We need 150 of these a year, three per pipetting station. Each is the top of a rack for eight strips of twelve 0.2 ml tubes. The tubes stand at 9 mm pitch, measure 6 mm under the rim, and the strip's rim is 8 mm wide.

From the rack's centre, four legs, 8 mm across, stand at (±35, ±80) and take M3 screws from above. Racks follow each other every 160 mm in y and every 103 mm in x, and each must lift off without moving the next. The next rack in y has a body that begins 87 mm from this centre, and a tab, 54 mm wide on the centre line, that reaches in to 74 mm. If the robot misses a tube, it presses down with up to 100 N.

A pattern of 96 round holes suits the laser: 3 mm 6061, then countersinks for the legs, and anodising.

The wells are 6.2 mm, so tubes drop in and hang by the rim. Strips lie 10.5 mm apart, which leaves 2.5 mm between their rims.

The body is 90 by 146 mm and ends 1 mm before the neighbour's tab. To reach its own legs it has two ears at each end, 14 mm wide at x = ±35. They pass the tab with 1 mm at each side and stop 1 mm before the neighbour's body, so every rack lifts straight up.

A 100 N push at the middle of the 160 mm span gives 4,000 N mm. Across a row of holes 40 mm of metal remain, 61 mm³ in bending, so 66 MPa. That is about a quarter of yield, and 3 mm is enough.

CAD program (CadQuery, mm):

```python
"""Strip rack."""

import cadquery as cq

CLEARANCE = {2.5: 2.9, 3: 3.4, 4: 4.5, 5: 5.5, 6: 6.6, 8: 9}
SUNK_HEAD = 2.24  # ISO 10642: head over thread diameter
RACK_PITCH, RACK_W, RACK_L, RACK_T = 160, 90, 146, 3
RACK_TAB = (54, RACK_PITCH + 12)  # tabs and ears pass the next rack by 1, so each rack lifts off alone
STRIP_LEGS = (70, RACK_PITCH, 2, 2)
STRIP_WELLS = (10.5, 9, 8, 12)
WELL_D = 6.2


def panel(width, depth, radius, x=0):
    return (
        cq.Workplane("XY")
        .box(width, depth, RACK_T, centered=(True, True, False))
        .edges("|Z")
        .fillet(radius)
        .translate((x, 0, 0))
    )


def make_strip_rack():
    part = panel(RACK_W, RACK_L, 2)
    for x in (-STRIP_LEGS[0] / 2, STRIP_LEGS[0] / 2):  # ears, between which the next rack's legs stand
        part = part.union(panel(14, RACK_TAB[1], 3, x))
    return (
        part.faces(">Z")
        .workplane(origin=(0, 0, RACK_T))
        .rarray(*STRIP_WELLS)
        .hole(WELL_D)
        .faces(">Z")
        .workplane(origin=(0, 0, RACK_T))
        .rarray(*STRIP_LEGS)
        .cskHole(CLEARANCE[3], SUNK_HEAD * 3, 90)
    )


result = make_strip_rack()
```
